- Closes the underside of a servo housing, carries the circuit board and clamps the lead's rubber grommet.
- Datum: middle of the joint face, z up. The case above is 40 x 20 mm. Its opening is 37.3 x 17.3 mm, corners cut by 5.1 mm and rounded 2 mm, with a rebate 0.8 wide and 0.52 high round it for a 0.7 mm sealing cord.
- Board: 34 x 16.9 mm, underside at z = 0.75, pressed down by a soft pad. Its parts need 2.2 mm below it.
- Grommet at one end: 7.6 mm wide and 2.96 mm high when free, under the roof of the case's notch at z = 3.32. Its underside is to be pressed up to z = 0.52.
- Four 2 x 28 mm screws from below at (±17.7, ±7.7), heads 3.3 mm across and 1.1 high. Their thread starts at z = 20.8 and needs 6 mm. No head may stand out.
- Nothing below z = -3.5.
- Bench workers fit it by hand, so a reversed cover should do no harm. 5,000 yearly; wet grass.

One lip does three jobs: it locates the cover, backs the sealing cord and carries the board at 0.75 mm. It is 0.9 mm thick with 0.08 mm play, and its tip is tapered to find the opening.

Under the grommet the lip drops to 0.52 mm, level with the cord's rebate, so the seal stays unbroken while the rubber is squeezed. I lower it at both ends, so the cover fits either way round.

The screw seats lie 0.9 mm below the joint. That leaves 28 - 0.9 - 20.8 = 6.3 mm in the thread. The corner notches are 2.1 mm deep, so a 1.1 mm head stays 1 mm inside the underside.

The floor is 1.2 mm thick, which gives 2.55 mm under the board. Everything draws straight out of a two-part mould with 0.6° draft outside. PA6-GF30 keeps the thin seats stiff under the heads.

The model, in CadQuery:

```python
"""Bottom cover. The origin is the middle of its underside, z up; the joint face, the brief's z = 0, is at z = 3 here."""

import math
import cadquery as cq

length, width, corner_r = 40, 20, 0.8
bottom_h = 3
draft = 0.6
inside_r = 0.45
screw_x = 17.7
screw_y = 7.7
screw_clear = 2.2
joint_wall, joint_corner, joint_r = 1.35, 5.1, 2
lip_play, lip_t, lip_h = 0.08, 0.9, 1
rebate_h = 0.52
bottom_floor, corner_h, corner_notch, bottom_edge = 1.2, 2.1, 4.8, 1.2
board_seat = 0.75
ear_w = 7.6
screw_places = [(sx * screw_x, sy * screw_y) for sx in (-1, 1) for sy in (-1, 1)]


def level(z):
    return cq.Workplane("XY", origin=(0, 0, z))


def footprint():
    return cq.Sketch().rect(length, width).vertices().fillet(corner_r).reset()


def register(grow=0):
    """The outline of the case joints, grown or shrunk: its cut corners pass inside the four screws."""
    return (
        cq.Sketch()
        .rect(length - 2 * (joint_wall - grow), width - 2 * (joint_wall - grow))
        .vertices()
        .chamfer(joint_corner + grow * (2 - math.sqrt(2)))
        .reset()
        .vertices()
        .fillet(joint_r + grow)
        .reset()
    )


def lip(z, height):
    """A locating lip that rises from z, with a lead-in at its tip."""
    outline = register(-lip_play)
    tip = level(z + height * 0.7).placeSketch(outline).extrude(height * 0.3, taper=30)
    inside = level(z).placeSketch(register(-lip_play - lip_t)).extrude(height)
    return level(z).placeSketch(outline).extrude(height * 0.7).union(tip).cut(inside)


def hollow(z, outline, height):
    """The room inside a moulding, rounded where its walls meet its floor."""
    return level(z).placeSketch(outline).extrude(height).faces("<Z").edges().fillet(inside_r)


part = level(bottom_h).placeSketch(footprint()).extrude(-bottom_h, taper=draft)

# Corner notches for the screw heads
notches = (
    level(0)
    .rarray(length, width, 2, 2)
    .rect(2 * corner_notch, 2 * corner_notch)
    .extrude(corner_h)
    .edges("|Z")
    .fillet(corner_notch / 2 + 0.1)
)
part = part.cut(notches).faces("<Z").edges().fillet(bottom_edge)

# Room for the board's parts, and the lip on which the board lies
part = part.cut(hollow(bottom_floor, register(-lip_play - lip_t), bottom_h))
part = part.union(lip(bottom_h, board_seat))

# The lip carries the gasket all round; it is lowered under the strain relief at both ends, so the cover fits either way
part = part.cut(
    level(bottom_h + rebate_h).box(length, ear_w + 0.4, lip_h, centered=(True, True, False))
)
part = part.cut(level(0).pushPoints(screw_places).circle(screw_clear / 2).extrude(bottom_h))

result = part
```
